Belt tension on an engine is set by swinging the generator outwards and clamping it, and this part holds it there. One end goes under the head of an M8 screw on the water pump, one of the three that hold the pump on its gasket. The other is clamped to the generator's ear by an M8 bolt that stands 109 mm away in the middle position. The ear must be free to move 24 mm either way from there. The ear's clamping face lies 3 mm ahead of the face on the pump. The belt pulls the generator inwards, so the part is pushed endwise with about 150 N, and up to 260 N on rough roads. It sits in the fan's draught and in road spray, on 100,000 engines a year.

The two faces are 3 mm apart, so a flat strip of that thickness lies against both without a bend. It is stamped from DC01 in one stroke, tumbled and painted.

One end has a 9 mm hole and the other a straight 9 mm slot, 57 mm long, which gives the bolt its 24 mm each way. The slot need not be curved, because the link can turn on the pump's screw as the generator swings. From the middle to the slot's outer end it turns about 3°, or 7 mm at the bolt, which is more than the play in the holes, so the pump's screw must be eased too whenever the belt is set. As that screw also holds the pump's gasket, this is done with the engine cold, and the joint is looked over for drips once the screw is tight again.

The strip is 20 mm wide with round ends, which leaves 5.5 mm on each side of the slot: 260 / (2 × 5.5 × 3) = 8 MPa. Since the load pushes, buckling matters more. With the bolt at the slot's outer end, 133 mm away, and the slotted section taken over the whole length, that load is π² × 210,000 × 24.8 / 133² = 2,900 N, far above 260 N.

CAD program (CadQuery, mm):

```python
"""Generator link."""

from math import hypot
import cadquery as cq

PUMP_Z = 232
PUMP_BOLTS = [(-42, 38), (42, 38), (-30, -46)]
GEN_EAR = (-150, 287)

LINK_T, LINK_TRAVEL = 3, 24
LINK_SPAN = (GEN_EAR[0] - PUMP_BOLTS[0][0], GEN_EAR[1] - (PUMP_Z + PUMP_BOLTS[0][1]))


def link():
    """The generator swings in to let the belt on, and out to tighten it."""
    reach = hypot(*LINK_SPAN)
    length = reach + LINK_TRAVEL
    return (
        cq.Workplane("XY")
        .center(length / 2, 0)
        .slot2D(length + 20, 20)
        .extrude(LINK_T)
        .faces(">Z")
        .workplane(origin=(0, 0, 0))
        .hole(9)
        .center(reach, 0)
        .slot2D(2 * LINK_TRAVEL + 9, 9)
        .cutThruAll()
    )


result = link()
```
